Behind a servo motor's rear shield sits an optical encoder, which needs a watertight cover that also carries the feedback socket. Datum: the joint face on the shaft axis; distances run rearward.

Requirements:
- Fit over a 71.96 mm spigot, 5 mm long, with a 69 × 1.5 O-ring that seals in a 72 mm bore.
- Use four M4 threads in the shield at radius 47.5 mm: the first 36° above the horizontal, on the left seen from behind, and one every 90° from there.
- Clear the encoder: 32 mm radius at the joint, hub end at 38 mm; a cable loops round it out to 31 mm radius.
- Carry on top, centred 22 mm back, a socket with a 38 mm square flange, a 1 mm rubber gasket under it, and M3 screws on a 30 × 30 mm pattern. Its 25 mm insert and contacts hang 9 mm below the flange.
- Stay within 60 mm of length and 60 mm above the axis to the socket's seat.
- Resist dust and hose water; 10,000 a year.

A closed cup with a side opening, 10,000 times a year, suits pressure die casting in A380. The cup draws along the shaft, and one slide forms the way up to the socket.

The cover is 51 mm long with a 3 mm end wall, which leaves 10 mm behind the encoder's hub. Its walls are about 4 mm thick, tapered 2.4° outside and 2.2° inside. The mouth is bored to 72 mm, 6 mm deep, with a lead-in for the O-ring.

A flat platform 53.5 mm above the axis takes the socket. Its opening is 34 mm across, with a boss in each corner for the M3 threads, so the contacts pass and the flange still has metal to seal on. The contacts end about 45 mm from the axis, clear of the cable loop. Four ears, 4 mm thick, take the M4 screws outside the seal. Pads and fins run along the other three sides.

CAD program (CadQuery, mm):

```python
"""Encoder cover.

z runs forward along the shaft, from z = 0 on the motor's mounting face, and y up. The joint face lies at z = -138.
"""

import math
import cadquery as cq

SHIELD_REAR = -138
COVER_REAR = -189
STOCK = 0.5  # left on cast faces that are machined
BORE_STOCK = 0.3
CORE_DRAFT = 3.5
DEEP_DRAFT = 2.2
LEAD_IN = 0.5
TAP_DRILL = {3: 2.5, 4: 3.3, 5: 4.2, 6: 5}
PITCH = {3: 0.5, 4: 0.7, 5: 0.8, 6: 1}
CLEARANCE = {3: 3.4, 4: 4.5, 5: 5.5}
DRILL_POINT = 140
REGISTER_L = 6
COVER_REGISTER = 72
COVER_D, COVER_TAPER, COVER_EDGE = 79.5, 2.4, 1.5
COVER_END_T = 3
FIN_END, FIN_REACH, FIN_T, FIN_TIP, FIN_DRAFT = -180, 39.5, 1.5, 0.6, 0.75
FINS = (13.3, -13.3, -19.2, -25)  # one fin on one hand of each pad, three on the other
PAD_W, FIN_BLEND, PLATFORM_BLEND = 16, 0.8, 3
PLATFORM_W, PLATFORM_TOP = 39.5, 53.5
PLATFORM_POCKET = (15.5, 41, 5.5, 5)  # place, width and depth of a cored hole on each side
COVER_SCREW_R, COVER_SCREW_ANGLE, EAR_D, EAR_T = 47.5, 36, 11, 4
FEEDBACK_AT = -160
SOCKET_ROOM = 34
SOCKET_BOSS_D = 6
SOCKET_PITCH = 30
SOCKET_THREAD_L = 5.6


def tan(degrees):
    return math.tan(math.radians(degrees))


def polar(radius, angle):
    return radius * math.cos(math.radians(angle)), radius * math.sin(math.radians(angle))


def tapped(size, depth):
    """A blind tapped hole that goes down from y = 0."""
    core, drilled = TAP_DRILL[size] / 2, depth + 2 * PITCH[size]
    return (
        cq.Workplane("XY")
        .polyline([(0, 0), (size / 2, 0), (size / 2, -depth), (core, -depth), (core, -drilled), (0, -drilled - core / tan(DRILL_POINT / 2))])
        .close()
        .revolve(360, (0, 0, 0), (0, 1, 0))
    )


COVER_SCREWS = [polar(COVER_SCREW_R, COVER_SCREW_ANGLE + 90 * k) for k in range(4)]
SOCKET_SCREWS = [(i * SOCKET_PITCH / 2, j * SOCKET_PITCH / 2) for i, j in ((1, 1), (-1, 1), (-1, -1), (1, -1))]


def inside_cut(corners):
    """A solid turned about z, its half section through corners (r, z)."""
    return (
        cq.Workplane("XZ")
        .polyline([(0, corners[0][1]), *corners, (0, corners[-1][1])])
        .close()
        .revolve(360, (0, 0, 0), (0, 1, 0))
    )


COVER_BORE = [(COVER_REGISTER / 2 + LEAD_IN, SHIELD_REAR), (COVER_REGISTER / 2, SHIELD_REAR - 2 * LEAD_IN), (COVER_REGISTER / 2, SHIELD_REAR - REGISTER_L)]
COVER_PARTING = SHIELD_REAR + STOCK


def cover_room():
    """The cover's inside."""
    mouth, floor = COVER_REGISTER / 2 - BORE_STOCK, COVER_REAR + COVER_END_T
    room = inside_cut([(mouth, COVER_PARTING), (mouth - (COVER_PARTING - floor) * tan(DEEP_DRAFT), floor)])
    return room.faces("<Z").edges().fillet(COVER_EDGE)


def socket_room(inset=0):
    """The opening under a socket, with a boss in each corner for its screws."""
    wall, boss = SOCKET_ROOM / 2 - inset, (SOCKET_PITCH - SOCKET_BOSS_D) / 2 - inset
    near = boss + 1
    return (
        cq.Sketch()
        .rect(2 * wall, 2 * wall)
        .rarray(2 * wall, 2 * wall, 2, 2)
        .rect(2 * (wall - boss), 2 * (wall - boss), mode="s")
        .reset()
        .vertices(cq.selectors.BoxSelector((-near, -near, -1), (near, near, 1)))
        .fillet(SOCKET_BOSS_D / 2 - 0.5 + inset)
        .reset()
        .vertices(">X or <X or >Y or <Y")
        .fillet(1.5 - inset)
        .reset()
    )


def cover_chimney():
    """The way up to the feedback socket, which a slide forms."""
    depth = PLATFORM_TOP - COVER_REGISTER / 3
    return (
        cq.Workplane("XZ", origin=(0, PLATFORM_TOP + STOCK, FEEDBACK_AT))
        .placeSketch(socket_room(), socket_room(depth * tan(DEEP_DRAFT)).moved(cq.Location(cq.Vector(0, 0, depth))))
        .loft()
    )


def cover_pins():
    up = cq.Vector(0, 0, 1)
    x, y, wide, deep = PLATFORM_POCKET
    pins = [
        cq.Solid.makeCone(CLEARANCE[4] / 2, CLEARANCE[4] / 2 + STOCK, EAR_T + STOCK, cq.Vector(*at, SHIELD_REAR - EAR_T), up)
        for at in COVER_SCREWS
    ]
    pockets = [
        cq.Solid.makeCone(wide / 2 - deep * tan(CORE_DRAFT + 1), wide / 2, deep, cq.Vector(side * x, y, COVER_PARTING - deep), up)
        for side in (1, -1)
    ]
    return pins + pockets


def cover_fin(wide, grow):
    """A fin or pad on the parting plane, centred on z, that narrows to the rear."""
    root = cq.Sketch().rect(FIN_REACH / 2, wide + 2 * grow).vertices().fillet(FIN_TIP + grow).reset()
    end = cq.Sketch().rect(FIN_REACH / 2 - 2 * grow, wide).vertices().fillet(FIN_TIP).reset()
    return (
        cq.Workplane("XY", origin=(0, 0, COVER_PARTING))
        .placeSketch(root, end.moved(cq.Location(cq.Vector(0, 0, FIN_END - COVER_PARTING))))
        .loft()
    )


def cover_ear():
    """An ear for a cover screw, centred on z."""
    inset = (EAR_T + STOCK) * tan(CORE_DRAFT)
    return (
        cq.Workplane("XY", origin=(0, 0, COVER_PARTING))
        .slot2D(2 * EAR_D, EAR_D)
        .workplane(offset=-EAR_T - STOCK)
        .slot2D(2 * (EAR_D - inset), EAR_D - 2 * inset)
        .loft()
    )


def cover_casting():
    """The encoder cover as it leaves the die."""
    grow = (COVER_PARTING - FIN_END) * tan(FIN_DRAFT)
    fins = [(side, at, wide) for side in (0, 180, 270) for at, wide in [(0, PAD_W)] + [(at, FIN_T) for at in FINS]]
    fins.append((90, FINS[-1], FIN_T))  # on top the platform takes the place of the others

    casting = inside_cut([(COVER_D / 2, COVER_PARTING), (COVER_D / 2 - (COVER_PARTING - COVER_REAR) * tan(COVER_TAPER), COVER_REAR)])
    casting = casting.faces("<Z").edges().fillet(COVER_EDGE)
    for side, at, wide in fins:
        fin = cover_fin(wide, grow).translate((FIN_REACH * 3 / 4 + grow, at, 0))
        casting = casting.union(fin.rotate((0, 0, 0), (0, 0, 1), side))

    half = PLATFORM_W / 2
    block = (
        cq.Workplane("XZ", origin=(0, FIN_REACH / 2, 0))
        .polyline([(-half - grow, COVER_PARTING), (-half, FIN_END), (half, FIN_END), (half + grow, COVER_PARTING)])
        .close()
        .extrude(FIN_REACH / 2 - PLATFORM_TOP - STOCK)
    )
    casting = casting.union(block)

    cup = max(casting.faces("%CONE").vals(), key=lambda face: face.Area())
    roots = [edge for edge in cup.Edges() if edge.Length() > FIN_REACH and edge.geomType() != "CIRCLE"]
    beside = cq.Vector(-PLATFORM_W / 2, COVER_REGISTER / 2, FEEDBACK_AT)
    open_side = min(roots, key=lambda edge: (edge.Center() - beside).Length)
    casting = casting.newObject([edge for edge in roots if edge is not open_side]).fillet(FIN_BLEND)
    casting = casting.edges(cq.selectors.NearestToPointSelector(open_side.Center().toTuple())).fillet(PLATFORM_BLEND)

    ear = cover_ear().translate((COVER_SCREW_R - EAR_D / 2, 0, 0))
    for k in range(4):
        casting = casting.union(ear.rotate((0, 0, 0), (0, 0, 1), COVER_SCREW_ANGLE + 90 * k))

    casting = casting.cut(cover_room()).cut(cover_chimney())
    for pin in cover_pins():
        casting = casting.cut(cq.Workplane(obj=pin))
    return casting


# the joint face and the platform are machined flat
machined = (
    cq.Workplane("XY", origin=(0, 0, SHIELD_REAR))
    .rect(2 * PLATFORM_TOP, 2 * PLATFORM_TOP)
    .extrude(2 * (COVER_REAR - SHIELD_REAR))
)
cover = cover_casting().intersect(machined).cut(inside_cut(COVER_BORE))
for x, z in SOCKET_SCREWS:
    cover = cover.cut(tapped(3, SOCKET_THREAD_L).translate((x, PLATFORM_TOP, FEEDBACK_AT + z)))

result = cover
```
